This housing encloses a servo motor's holding brake and carries the encoder behind it. It must keep out dust and water jets (IP65). 3,000 a year. Datum: front joint face, z rearward; angles from horizontal, top at 90°.

- Bracket in front: spigot 159.94 × 2 high, O-ring in its face, outline 175 across flats 114 wide. M8 threads start at z −10 on a 184 circle at 30, 120, 210 and 300°. Two M8 heads, 13 × 8, stand at 60 and 240°.
- Brake: 144 diameter, to z 37.6. Its coil's plug, 7 in diameter, stands 4 out of it at the top, at z 15, and is pushed in from above once the housing is on.
- Shaft tail: 20 diameter, z 39.5 to 45.5; brake dust must not pass.
- Encoder plane: z 48. Cover bore 72, M4 screws on a 68 square. Mount: two M3 on a 58.4 circle at 45 and 225°; two heads, 1.6 high, reach forward within diameter 51.
- Brake receptacle: seat 99.7 above the axis at z 18.5, shell 15.9, M3 on an 18.3 square.

The piece is a closed pot with bosses, so I cast it in A356 in a metal mould, open end up, with one slide for the receptacle's pedestal. The inside tapers 1.5° from 157.8 to 155.5 mm and leaves over 5 mm round the brake.

A bore of 160 fits over the bracket's spigot. Four long M8 screws bear on notches at z 36.5, so a 65 mm screw has 18.5 mm of thread. Two front notches, 10.5 high, clear the bracket's own screw heads. The lobes are cored to avoid thick metal.

The rear wall is about 4 mm. A spigot of 71.94 centres the encoder cover, and an O-ring groove lies round it. Inside, a dish 2.2 deep clears the mount's screw heads by 0.6 mm. A boss in its middle takes a 20 × 28 × 4 lip seal, which runs on the shaft's tail. The pedestal has a 17.1 mm cored hole and four blind M3 threads, so the receptacle's screws open no leak. The hole narrows to 16 mm at the room and still passes the coil's plug, with 1 mm to spare at its front edge.

The part in CadQuery (millimetres):

```python
"""Brake housing."""

from math import cos, hypot, radians, sin, tan
import cadquery as cq

BRACKET_X = 137.5
HOUSING_X = 147.5
COVER_X = 195.5
BRAKE_X = 166
STOCK = 1.1
DRAFT = 1
CORE_DRAFT = 2
SPIGOT_PLAY = 0.06
LEAD_IN = 0.5
PITCH = {2: 0.4, 3: 0.5, 4: 0.7, 5: 0.8, 6: 1, 8: 1.25}
TAP_DRILL = {2: 1.6, 3: 2.5, 4: 3.3, 5: 4.2, 6: 5, 8: 6.8}
CLEARANCE = {2: 2.2, 3: 3.4, 4: 4.5, 5: 5.5, 6: 6.6, 8: 9}
DRILL_POINT, TAP_RUN_OUT = 140, 3  # degrees; pitches
TIE_PCD = 184
TIE_ANGLES, LOBE_ANGLES, DIAGONALS = (30, 120, 210, 300), (60, 150, 240, 330), (45, 135, 225, 315)
JACK_ANGLES = LOBE_ANGLES[::2]
SPIGOT_H = 2.5
BODY_W, FLAT_W, SCOOP_R, EDGE_R = 175, 114, 15, 2
COVER_RING = (72, 1.5)
RING_WIDTH, RING_DEPTH = 1.4, 0.75  # of the cord
BRACKET_T = HOUSING_X - BRACKET_X
REAR_SPIGOT_D = 160
REAR_SPIGOT_H = 2
HOUSING_L, REAR_NOTCH_R, REAR_NOTCH_Z, FRONT_NOTCH_R, FRONT_NOTCH_H = COVER_X - HOUSING_X, 8.5, 36.5, 7.5, 10.5
HOUSING_WALL, PAD_D, PAD_H, DISH_D, DISH_H, DISH_T, DISH_HOLE_D = 4, 120, 0.5, 53, 2.2, 3.8, 23
DUST_SEAL_D, DUST_SEAL_W, SEAL_BOSS_D, SEAL_BOSS_H = 28, 4, 34, 1.5  # the lip seal between brake and encoder
COVER_BOSS_D, COVER_BOSS_L, COVER_THREAD = 10, 9.6, 6.1
COVER_SPIGOT_D, COVER_SPIGOT_BORE = 72, 65
PEDESTAL_W, PEDESTAL_TOP, PEDESTAL_BLEND = 26.4, 99.7, 2
FOOT_W = 82
EAR_R = 7
BRAKE = dict(holes=18.3, rear=15.9)  # receptacle MS3102A10SL-4P
PANEL_PLAY = 0.6
RECEPTACLE_THREAD = 6.5
YOKE_D = 144
MOUNT_PCD_OUT = 58.4
HOUSING_PADS = DIAGONALS[::2]


def polar(r, angle):
    return r * cos(radians(angle)), r * sin(radians(angle))


def bolt_circle(d, angles):
    return [polar(d / 2, a) for a in angles]


def square(pitch):
    return [(i * pitch / 2, j * pitch / 2) for i, j in ((1, 1), (-1, 1), (-1, -1), (1, -1))]


def slope(height, angle=CORE_DRAFT):
    return height * tan(radians(angle))


def turned(points):
    """A half section of (radius, z) points, revolved about Z."""
    return cq.Workplane("XZ").polyline(points).close().revolve(360, (0, 0, 0), (0, 1, 0))


def all_beyond(line, z):
    """All that lies between a machined line and the plane z."""
    return turned([*line, (line[-1][0], z), (line[0][0], z)])


def groove_sizes(o_ring):
    """Inner and outer diameter and depth of a face groove for an O-ring."""
    bore, cord = o_ring
    return bore, bore + 2 * RING_WIDTH * cord, RING_DEPTH * cord


def drill_depth(d, thread):
    return thread + TAP_RUN_OUT * PITCH[d]


def tapped_hole(d, thread):
    """A blind tapped hole below the origin, with its run-out and drill point."""
    r, deep = TAP_DRILL[d] / 2, drill_depth(d, thread)
    return turned([(0, 0), (0, -deep - r / tan(radians(DRILL_POINT / 2))), (r, -deep), (r, -thread), (d / 2, -thread), (d / 2, 0)]).val()


def drafted_pin(d, length, draft):
    """A round pin below the origin, d wide at its top and narrower at its foot."""
    return cq.Solid.makeCone(d / 2, d / 2 - slope(length, draft), length, cq.Vector(0, 0, 0), cq.Vector(0, 0, -1))


def placed(workplane, shape, centres):
    return workplane.pushPoints(centres).eachpoint(lambda loc: shape.moved(loc), True)


def top_plane(height, z=0.0):
    """A plane over the axis of a piece on the shaft's axis; its normal points up and its x to the rear."""
    return cq.Plane(origin=(0, height, z), xDir=(0, 0, 1), normal=(0, 1, 0))


def body_outline():
    """The section that frame, bracket and brake housing share: a square with scooped corners."""
    a, b = FLAT_W / 2, BODY_W / 2
    points = [(b, -a), (b, a), (a, a), (a, b), (-a, b), (-a, a), (-b, a), (-b, -a), (-a, -a), (-a, -b), (a, -b), (a, -a), (b, -a)]
    inner = cq.selectors.BoxSelector((-a - 1, -a - 1, -1), (a + 1, a + 1, 1))
    return (
        cq.Sketch()
        .polygon(points)
        .vertices(">X or <X or >Y or <Y")
        .fillet(EDGE_R)
        .reset()
        .vertices(inner)
        .fillet(SCOOP_R)
        .reset()
    )


def drafted_block(workplane, width, radius, height, draft):
    """A square block with rounded corners that widens from the workplane to its far end."""
    grow = slope(abs(height), draft)
    near = cq.Sketch().rect(width, width).vertices().fillet(radius).reset()
    far = cq.Sketch().rect(width + 2 * grow, width + 2 * grow).vertices().fillet(radius + grow).reset()
    return workplane.placeSketch(near, far.moved(cq.Location((0, 0, height)))).loft(ruled=True)


def corner_notches(z, angles, radius, height):
    """Room for screw heads at the tie positions, open to the flat and to the scoop."""
    along, out = polar(TIE_PCD / 2, 60)
    notches = []
    for angle in angles:
        hand = 1 if angle % 90 == 60 else -1
        corner = cq.Workplane("XY", origin=(hand * (along + radius), out + radius, z))
        notch = drafted_block(corner, 4 * radius, radius, height, CORE_DRAFT)
        notches.append(notch.rotate((0, 0, 0), (0, 0, 1), angle - 90 + 30 * hand).val())
    return cq.Compound.makeCompound(notches)


def discs(z, d, centres):
    return cq.Workplane("XY", origin=(0, 0, z)).pushPoints(centres).circle(d / 2)


def spigot(d, root, way, height, reach, play=SPIGOT_PLAY):
    """The machined line of a spigot that stands from the face root along way, and of that face out to the radius reach."""
    r = (d - play) / 2
    return [(r - LEAD_IN, root + way * height), (r, root + way * (height - LEAD_IN)), (r, root), (reach, root)]


FACE_REACH = hypot(BODY_W, FLAT_W) / 2 + 1
ROOM_L = HOUSING_L - HOUSING_WALL
HOUSING_SEAT = [(REAR_SPIGOT_D / 2 + LEAD_IN, 0), (REAR_SPIGOT_D / 2, LEAD_IN), (REAR_SPIGOT_D / 2, REAR_SPIGOT_H + 1), (REAR_SPIGOT_D / 2 - 2, REAR_SPIGOT_H + 1)]
HOUSING_REAR = spigot(COVER_SPIGOT_D, HOUSING_L, 1, SPIGOT_H, PAD_D / 2 + 1)
DISH_FLOOR = HOUSING_L - DISH_H
DUST_SEAL_FLOOR, SEAL_BOSS_END = DISH_FLOOR - DUST_SEAL_W, DISH_FLOOR - DISH_T - SEAL_BOSS_H
HOUSING_DISH = [(COVER_SPIGOT_BORE / 2, HOUSING_L + SPIGOT_H), (COVER_SPIGOT_BORE / 2, HOUSING_L), (DISH_D / 2, HOUSING_L), (DISH_D / 2, DISH_FLOOR),
                (DUST_SEAL_D / 2 + LEAD_IN, DISH_FLOOR), (DUST_SEAL_D / 2, DISH_FLOOR - LEAD_IN), (DUST_SEAL_D / 2, DUST_SEAL_FLOOR),
                (DISH_HOLE_D / 2, DUST_SEAL_FLOOR), (DISH_HOLE_D / 2, SEAL_BOSS_END - 1)]
COVER_PITCH = FOOT_W - 2 * EAR_R


def pedestal_core():
    """The cored hole under the brake receptacle."""
    pin = drafted_pin(BRAKE["rear"] + 2 * PANEL_PLAY, PEDESTAL_TOP - YOKE_D / 2, 1.5 * DRAFT)
    return pin.moved(top_plane(PEDESTAL_TOP, BRAKE_X - HOUSING_X).location)


def front_notches():
    """Room for the heads of the bracket's two screws."""
    return corner_notches(FRONT_NOTCH_H, JACK_ANGLES, FRONT_NOTCH_R, -FRONT_NOTCH_H - 2 * STOCK)


def at_pedestal_root(edge):
    centre = edge.Center()
    return BODY_W / 2 - 2 < centre.y < BODY_W / 2 and abs(centre.x) < PEDESTAL_W and edge.Length() < 2 * PEDESTAL_W


def housing_casting():
    back, room, dish = HOUSING_L - PAD_H, REAR_SPIGOT_D / 2 - STOCK, DISH_FLOOR - DISH_T
    body = cq.Workplane("XY", origin=(0, 0, -STOCK)).placeSketch(body_outline()).extrude(back + STOCK, taper=DRAFT)
    body = body.faces(">Z").edges().fillet(1)
    body = body.cut(corner_notches(REAR_NOTCH_Z, TIE_ANGLES, REAR_NOTCH_R, HOUSING_L - REAR_NOTCH_Z))
    body = body.cut(front_notches())

    # pedestal for the brake receptacle
    top = cq.Workplane(top_plane(PEDESTAL_TOP, BRAKE_X - HOUSING_X))
    body = body.union(drafted_block(top, PEDESTAL_W, EDGE_R, room + 2 - PEDESTAL_TOP, 1.5 * DRAFT))
    body = body.edges().filter(at_pedestal_root).fillet(PEDESTAL_BLEND)

    # room for the brake, and seat for the encoder
    brake_room = turned([(0, -STOCK), (room, -STOCK), (room - slope(ROOM_L, 1.5), ROOM_L), (COVER_SPIGOT_D / 2, ROOM_L), (COVER_SPIGOT_BORE / 2, dish),
                         (SEAL_BOSS_D / 2 + SEAL_BOSS_H, dish), (SEAL_BOSS_D / 2, SEAL_BOSS_END), (0, SEAL_BOSS_END)])
    brake_room = brake_room.edges(">Z").edges(cq.selectors.RadiusNthSelector(-1)).fillet(3)
    body = body.cut(brake_room)
    boss = drafted_pin(COVER_BOSS_D, ROOM_L + 1 - HOUSING_L + COVER_BOSS_L, CORE_DRAFT)
    body = body.union(placed(cq.Workplane("XY", origin=(0, 0, ROOM_L + 1)), boss, square(COVER_PITCH)))
    body = body.union(discs(back, PAD_D, [(0, 0)]).extrude(PAD_H + STOCK, taper=5 * CORE_DRAFT))
    body = body.union(discs(HOUSING_L, COVER_SPIGOT_D + 2 * STOCK, [(0, 0)]).extrude(SPIGOT_H + STOCK, taper=CORE_DRAFT))
    body = body.cut(pedestal_core())

    # cored holes in the lobes
    return body.cut(discs(-STOCK, CLEARANCE[8] + 1, bolt_circle(TIE_PCD, LOBE_ANGLES)).extrude(ROOM_L - 2, taper=1.5 * DRAFT))


part = housing_casting()
part = part.cut(all_beyond([(FACE_REACH, 0), *HOUSING_SEAT, (0, HOUSING_SEAT[-1][1])], -BRACKET_T))
part = part.cut(all_beyond([(0, HOUSING_DISH[-1][1]), *HOUSING_DISH[::-1], *HOUSING_REAR], HOUSING_L + BRACKET_T))

inner, outer, depth = groove_sizes(COVER_RING)
part = part.cut(cq.Workplane("XY", origin=(0, 0, HOUSING_L - depth)).circle(outer / 2).circle(inner / 2).extrude(depth))

part = part.cut(discs(-STOCK, CLEARANCE[8], bolt_circle(TIE_PCD, TIE_ANGLES)).extrude(HOUSING_L + BRACKET_T))
part = part.cut(placed(cq.Workplane("XY", origin=(0, 0, HOUSING_L)), tapped_hole(4, COVER_THREAD), square(COVER_PITCH)))
part = part.cut(discs(-STOCK, 3, bolt_circle(MOUNT_PCD_OUT, HOUSING_PADS)).extrude(HOUSING_L + BRACKET_T))
part = part.cut(placed(cq.Workplane(top_plane(PEDESTAL_TOP, BRAKE_X - HOUSING_X)), tapped_hole(3, RECEPTACLE_THREAD), square(BRAKE["holes"])))

result = part
```
